Lift-out box of a pool robot: water enters through its floor and leaves through a filter panel on each long side. Datum: middle of the underside, x along, y across, z up, mm.

- Seal lip round 250 × 52 at z 163.5, with a 2 mm panel face on each side.
- Intake: 120 × 18 at (-55, 3), on an upstand 125 long. The floor around it lies 11 lower.
- Rubber flap over the intake: 3.3 mm studs at x -105, -55, -5, y -11.5.
- Panels hook in at x ±75, y ±15.5 to ±19, down to z 0.5. At the top a 22 mm wide loop with a 14 mm wide eye catches at y 0, at x 100 and -72 for one panel, turned half round for the other.
- 10 kPa pushes outward, up to 110 N at one catch.
- Holds 0.75 kg of debris. Parts of the lid above z 211.
- Put in reversed, it must not sit down on its seat.
- Pool water. 40,000 a year.

The seal and the panels fix the outline, 250 × 48 mm and 170 mm high, as a frame open on both long sides. It parts in its middle plane, and slides from below and above pierce the floor and top. PP stands pool water and is light to lift out.

The walls are 3 mm thick at the middle and thin toward the open sides. An end wall sees 170 × 48 mm × 10 kPa = 82 N outward, and alone it would bulge between floor and top. Two ties, 5 × 3 mm, join the end walls at z 58 and 112.

Windows in the floor take the panels' hooks, and their edges hold the pull. On top, four lugs 1.8 mm high have a steep face for the loops and a ramp behind it, so a panel clicks shut. Two 3 mm holes let air out.

A loop grip rises 34 mm above the top, under the lid. At x 111 to 119 a key hangs 6 mm below the floor. Reversed, it stands on the intake's upstand and holds that end 6 mm off its seat.

CAD program (CadQuery, mm):

```python
"""Filter carrier."""

import cadquery as cq

DRAFT = 0.6
WALL = 3.0
INTAKE_X, INTAKE_LENGTH, INTAKE_WIDTH, INTAKE_SHIFT = -55, 120, 18, 3
FILTER_X = 125
FILTER_HEIGHT = 170
FILTER_DEPTH = 48
FRAME_HOOK_X = 75
FRAME_HOOK_Y = 19
TIE_Z, TIE_WIDTH = (58, 112), 5
LOOP_X = (100, -72)
LOOP_WIDTH = 14
LOOP_LUG = 1.8
FLAP_STUD_Y = -11.5
FLAP_STUD_X = (-50, 0, 50)


def rounded(length, width, radius):
    return cq.Sketch().rect(length, width).vertices().fillet(radius)


def carrier_catches():
    """Windows in the floor for the panels' hooks."""
    return (
        cq.Workplane("XY", origin=(0, 0, -1))
        .rarray(2 * FRAME_HOOK_X, 2 * FRAME_HOOK_Y - 3.5, 2, 2)
        .rect(14, 3.7)
        .extrude(WALL + 1.5)
    )


def carrier_vents():
    return (
        cq.Workplane("XY", origin=(0, 0, FILTER_HEIGHT - WALL - 0.5))
        .pushPoints([(-30, 9), (30, 9)])
        .circle(1.5)
        .extrude(WALL + 5.5)
    )


def carrier_inlet():
    slot = (
        cq.Workplane("XY", origin=(INTAKE_X, INTAKE_SHIFT, -1))
        .placeSketch(rounded(INTAKE_LENGTH, INTAKE_WIDTH, 2))
        .extrude(WALL + 1.5, taper=DRAFT)
    )
    studs = (
        cq.Workplane("XY", origin=(INTAKE_X, FLAP_STUD_Y, -1))
        .pushPoints([(x, 0) for x in FLAP_STUD_X])
        .circle(1.7)
        .extrude(WALL + 1.5)
    )
    return slot.union(studs)


half, top, tie = FILTER_DEPTH / 2, FILTER_HEIGHT, FILTER_X - WALL / 2


def lug(x):
    sections = []
    for y, by, z in ((0, 0.6, LOOP_LUG), (1.5, 0.7, LOOP_LUG - 0.05), (7, 0.9, -0.2)):
        x0, x1 = x - LOOP_WIDTH / 2 + by, x + LOOP_WIDTH / 2 - by
        corners = [(x0, y, top - 1), (x1, y, top - 1), (x1, y, top + z), (x0, y, top + z)]
        sections.append(cq.Wire.makePolygon([cq.Vector(*c) for c in corners], close=True))
    return cq.Workplane(obj=cq.Solid.makeLoft(sections, True))


carrier = (
    cq.Workplane("XZ", origin=(0, 0, top / 2))
    .placeSketch(rounded(2 * FILTER_X, top, 6))
    .extrude(half, both=True, taper=DRAFT)
)
cavity = (
    cq.Workplane("XZ", origin=(0, 0, top / 2))
    .placeSketch(rounded(2 * (FILTER_X - WALL), top - 2 * WALL, 6 - WALL))
    .extrude(half, both=True, taper=-DRAFT)
)
carrier = carrier.cut(cavity)

# ties hold the end walls against the suction
ties = (
    cq.Workplane("XZ")
    .pushPoints([(0, z) for z in TIE_Z])
    .rect(2 * tie, TIE_WIDTH)
    .extrude(WALL / 2, both=True, taper=DRAFT)
)
carrier = carrier.union(ties)

handle = (
    cq.Workplane("XZ")
    .polyline([(56, top - 1), (48, top + 34), (-48, top + 34), (-56, top - 1)])
    .close()
    .extrude(1.8, both=True)
    .edges("|Y and >Z")
    .fillet(10)
)
grip = (
    cq.Workplane("XZ")
    .polyline([(44, top + 2), (39, top + 23), (-39, top + 23), (-44, top + 2)])
    .close()
    .extrude(1.8, both=True)
    .edges("|Y and >Z")
    .fillet(6)
    .edges("|Y and <Z")
    .fillet(3)
)
carrier = carrier.union(handle).cut(grip)

for x in LOOP_X:
    carrier = carrier.union(lug(x)).union(lug(x).rotate((0, 0, 0), (0, 0, 1), 180))

foot = (
    cq.Workplane("XZ")
    .polyline([(111, 1), (112, -6), (118, -6), (119, 1)])
    .close()
    .extrude(1.2, both=True)
)
carrier = carrier.union(foot)

carrier = carrier.cut(carrier_inlet()).cut(carrier_catches()).cut(carrier_vents())

result = carrier
```
